Two upright side plates stand at the front of a palletiser's head and carry a drive shaft between them. Their upper ends need joining. Take the shaft's axis as datum.

- The plates' inner faces are 1,844 mm apart.
- They offer a landing from 140 mm in front of the axis to 100 mm behind it, up to 475 mm above it.
- A chain underneath reaches 270 mm above the axis.

Fitters will lean on this piece; allow 500 N at mid-span. They must also be able to look down through it at the shaft, while fingers stay clear of the chain to ISO 13857. It is indoors and dry. Quantity: 12 a year.

A flat sheet would sag under a fitter's weight, so this is a shallow channel with its flanges turned down: 230 mm wide, 45 mm deep and 1,844 mm long, in 3.04 mm S235. The width fits the 240 mm landing. Laser cutting and two folds make it without tooling.

Fourteen slots, 170 × 16 mm at 125 mm pitch, give the view down. ISO 13857 asks for 120 mm of distance behind slots of 12 to 20 mm. With the top 460 mm above the axis, the chain is 187 mm below the sheet. The long edges are another matter: a hand can pass round them to the chain, whose top is only 145 mm below the flanges, and for a gap that admits an arm ISO 13857 asks for at least 850 mm. So the bridge alone does not keep fingers clear, and the rest is asked of the designer of the machine's fence: it is to be 2 m high, stand at least 850 mm from the chain and close every way up to the head, with gate switches that stop this drive before a fitter can climb to it. The drive then stays off until it is reset from outside the fence. The machine must not run without that fence.

The slots stop 30 mm short of each edge, so the folded corners stay whole and carry the bending. At the slot nearest mid-span, 500 N gives about 215 N m on a section modulus of 3,000 mm³, or 72 MPa.

The part in build123d (millimetres):

```python
"""Bridge. The origin lies at mid-length on the rear edge of the top face, 95 mm behind the shaft's axis and 460 mm above it; +x points down, +y to the rear, and z runs along the shaft."""

from build123d import *

Z = Vector(0, 0, 1)
T3 = 3.04
T5 = 4.76
T6 = 6.35
T8 = 7.94
BEND_R = {T3: 4, T5: 6, T6: 10, T8: 12}
TOWER_Y = 1100
HEAD_BEAM = (170, 220)
PLATE_Y = TOWER_Y - HEAD_BEAM[0]  # outside of the side plates, from the middle of the head
BRIDGE = (230, 45)
BRIDGE_SLOTS = (14, 125)


def folded(corners, t):
    """The section of a sheet that is bent at these corners; the metal lies to the left of the line."""
    line = [Vector(*corner) for corner in corners]
    left = [Z.cross((b - a).normalized()) for a, b in zip(line, line[1:])]
    pairs = list(zip([left[0], *left], [*left, left[-1]]))
    inner = [point + (a + b) * (t / (1 + a.dot(b))) for point, (a, b) in zip(line, pairs)]
    with BuildSketch(mode=Mode.PRIVATE) as section:
        Polygon(*[(p.X, p.Y) for p in line + inner[::-1]], align=None)
        for k in range(1, len(line) - 1):
            turns_left = pairs[k][0].cross(pairs[k][1]).Z > 0
            for point, outside in ((line[k], turns_left), (inner[k], not turns_left)):
                fillet(section.vertices().sort_by_distance(point)[0], BEND_R[t] + t * outside)
    return section.sketch


def folded_channel(flange, high, t):
    """Its web hangs from the origin, and its flanges point to +x."""
    return folded([(flange, 0), (0, 0), (0, -high), (flange, -high)], t)


with BuildPart() as p:
    extrude(folded_channel(BRIDGE[1], BRIDGE[0], T3), PLATE_Y - T8, both=True)
    with BuildSketch(Plane.YZ):
        with Locations((-BRIDGE[0] / 2, 0)), GridLocations(0, BRIDGE_SLOTS[1], 1, BRIDGE_SLOTS[0]):
            SlotOverall(BRIDGE[0] - 60, 16)
    extrude(amount=T3, mode=Mode.SUBTRACT)

result = p.part
```
